- Ties a sloping landing leg to a level brace, so that the legs can't spread.
- Datum: where the two axes cross. The angle between the brace and the leg's upper part is 75.3°.
- Leg: a 32 mm aluminium tube running right through.
- Brace: a 22 mm carbon tube, 1.5 mm wall, with a glass ply on its ends to keep carbon off aluminium, ending 20.6 mm from the datum. The next fitting on it begins 55.9 mm from the datum.
- The fitting must slide along both while the legs are lined up, then be fixed. The brace must not be drilled.
- At a hard landing the leg pulls 415 N along the brace and 490 N across it.
- Outdoors; 600 a year.

Both tubes must slide first and hold afterwards, and only one of them may be drilled. So the leg gets a ring with a rivet, and the brace a clamp.

I mill both in one piece of 6061-T6, an oblique tee. The ring is 36 mm outside and 45 mm long, bored 32.2 mm to slide on the leg. A 4.9 mm hole in its back takes a blind rivet once the legs are lined up.

The branch is 26 mm outside and bored 22.1 mm. It reaches 55 mm from the datum, so it grips 34 mm of brace. A 1 mm slit on the brace's side, which also parts that side of the ring, lets four M3 screws, two above and two below the tube, draw it shut. They sit in an 11 mm thick rib that also braces the corner between ring and branch. Whether friction alone holds the 415 N has to be tested.

CAD program (FreeCAD, mm):

```python
"""Leg collar. Oblique tee, slit on the brace's side: four screws close it on the brace, and a rivet in its back holds it on the leg.
The origin is where the two axes cross. The part lies on its side: x runs along the brace, y points up in the plane of both axes, which leans 18° from upright, and z across the slit."""

import FreeCAD as App
import Part
from FreeCAD import Vector
from math import acos, cos, degrees, radians, sin, tan

CLEAR = {3: 3.4, 4: 4.5, 5: 5.5, 6: 6.6}  # clearance holes
RIVET_HOLE = 4.9  # blind rivet ISO 15983 4.8
LEG_HEADING = 40.4
LEG_RAKE = 23
SOCKET_D = 36
SOCKET_BORE = 32.2
BRACE_CLAMP_BORE = 22.1
BRANCH_D, FITTING_SLIT = 26, 1
COLLAR_SPAN, COLLAR_BRANCH, COLLAR_BLEND = (-19, 26), 55, 3
COLLAR_RIB_Y, COLLAR_RIB_HALF, COLLAR_RIB_BACK = 20, 5.5, 18.4
COLLAR_SCREWS_X, COLLAR_SCREW_Y, COLLAR_NOTCHES_X, COLLAR_NOTCH = (34, 50.5), 16.5, (24, 45), (3.2, 3)
LEAD_IN = 0.5

X_AXIS, Z_AXIS = Vector(1, 0, 0), Vector(0, 0, 1)


def polar(origin, length, angle):
    return origin[0] + length * cos(radians(angle)), origin[1] + length * sin(radians(angle))


def at_y(point, angle, y):
    return point[0] + (y - point[1]) / tan(radians(angle)), y


def both_ends(half):
    return half + [(x, -y, *rest) for x, y, *rest in half[::-1]]


def outline(corners):
    """A face through corners (x, y) or (x, y, radius)."""
    points = [Vector(c[0], c[1], 0) for c in corners]
    bends = []  # start, middle and end of each corner
    for i, (x, y, *radius) in enumerate(corners):
        point = points[i]
        if radius and radius[0]:
            r = radius[0]
            back = (points[i - 1] - point).normalize()
            ahead = (points[(i + 1) % len(points)] - point).normalize()
            half = back.getAngle(ahead) / 2
            reach = r / tan(half)
            middle = point + (back + ahead).normalize() * (r / sin(half) - r)
            bends.append((point + back * reach, middle, point + ahead * reach))
        else:
            bends.append((point, None, point))
    edges = []
    for i, (start, middle, end) in enumerate(bends):
        edges.append(Part.LineSegment(bends[i - 1][2], start).toShape())
        if middle is not None:
            edges.append(Part.Arc(start, middle, end).toShape())
    return Part.Face(Part.Wire(edges))


def slab(face, half):
    """A face in XY, extruded by half to each side."""
    return face.translated(Vector(0, 0, -half)).extrude(Vector(0, 0, 2 * half))


def seam(part):
    """The curved edges of a part, other than circles."""
    return [e for e in part.Edges if type(e.Curve) not in (Part.Line, Part.Circle)]


def tube_seat(mouth, seat, d):
    """A bore along x from its mouth, which has a lead-in, to its inner or far end."""
    inward = LEAD_IN if seat > mouth else -LEAD_IN
    # drawn on the -y side, so that the bore's seam falls in the slit
    profile = outline([(mouth, 0), (mouth, -d / 2 - LEAD_IN), (mouth + inward, -d / 2), (seat, -d / 2), (seat, 0)])
    return profile.revolve(Vector(0, 0, 0), X_AXIS, 360)


def clamp_holes(lugs, half, d):
    """Clearance on the slit's +z side, thread on its -z side."""
    holes = []
    for x, y in lugs:
        holes.append(Part.makeCylinder(CLEAR[d] / 2, half, Vector(x, y, 0)))
        holes.append(Part.makeCylinder(d / 2, half, Vector(x, y, -half)))
    return holes


LEG_WAY = Vector(*polar((0, 0), sin(radians(LEG_RAKE)), LEG_HEADING), -cos(radians(LEG_RAKE)))  # down the leg, with x level across the brace, y along it and z upright
COLLAR_ANGLE = degrees(acos(LEG_WAY.y))  # between leg and brace
COLLAR_SCREWS = both_ends([(x, COLLAR_SCREW_Y) for x in COLLAR_SCREWS_X])


def on_ring(along, across):
    return polar(polar((0, 0), along, COLLAR_ANGLE), across, COLLAR_ANGLE - 90)


def along_leg(shape):
    """Turn a shape made along x onto the ring's axis."""
    return shape.rotated(Vector(0, 0, 0), Z_AXIS, COLLAR_ANGLE)


RING_BACK = Vector(*on_ring(0, -1), 0)


def collar_rib_sketch():
    low, high = COLLAR_SPAN
    flank = on_ring(low, COLLAR_RIB_BACK)
    return outline([on_ring(low, 0), flank, (*at_y(flank, COLLAR_ANGLE, -COLLAR_RIB_Y), COLLAR_BLEND), (COLLAR_BRANCH, -COLLAR_RIB_Y, 2), (COLLAR_BRANCH, COLLAR_RIB_Y, 2),
                    (*at_y(on_ring(high, 0), COLLAR_ANGLE - 90, COLLAR_RIB_Y), 8), on_ring(high, 0)])


def collar_form():
    low, high = COLLAR_SPAN
    ring = along_leg(Part.makeCylinder(SOCKET_D / 2, high - low, Vector(low, 0, 0), X_AXIS))
    branch = Part.makeCylinder(BRANCH_D / 2, COLLAR_BRANCH, Vector(0, 0, 0), X_AXIS)
    branch = branch.rotated(Vector(0, 0, 0), X_AXIS, -90)  # its seam on top, under the rib
    tee = ring.fuse(branch)
    tee = tee.makeFillet(COLLAR_BLEND, seam(tee))
    return tee.fuse(slab(collar_rib_sketch(), COLLAR_RIB_HALF)).removeSplitter()


def notch(x):
    """A round-bottomed notch in the rib's lower edge."""
    width, depth = COLLAR_NOTCH
    left, right = x - width / 2, x + width / 2
    low, top = -COLLAR_RIB_Y - depth, -COLLAR_RIB_Y + depth
    shoulder = top - width / 2
    a, b, c, d = Vector(left, low, 0), Vector(right, low, 0), Vector(right, shoulder, 0), Vector(left, shoulder, 0)
    edges = [Part.LineSegment(a, b).toShape(), Part.LineSegment(b, c).toShape(),
             Part.Arc(c, Vector(x, top, 0), d).toShape(), Part.LineSegment(d, a).toShape()]
    return slab(Part.Face(Part.Wire(edges)), COLLAR_RIB_HALF)


part = collar_form()
part = part.cut(along_leg(tube_seat(COLLAR_SPAN[1], COLLAR_SPAN[0] - 1, SOCKET_BORE)))
part = part.cut(tube_seat(COLLAR_BRANCH, 0, BRACE_CLAMP_BORE))
for x in COLLAR_NOTCHES_X:
    part = part.cut(notch(x))
far = 2 * COLLAR_BRANCH
part = part.cut(along_leg(Part.makeBox(2 * far, far, FITTING_SLIT, Vector(-far, -far, -FITTING_SLIT / 2))))
for hole in clamp_holes(COLLAR_SCREWS, COLLAR_RIB_HALF, 3):
    part = part.cut(hole)
part = part.removeSplitter()
part = part.cut(Part.makeCylinder(RIVET_HOLE / 2, SOCKET_D, Vector(0, 0, 0), RING_BACK))

result = part
Part.show(result)
```
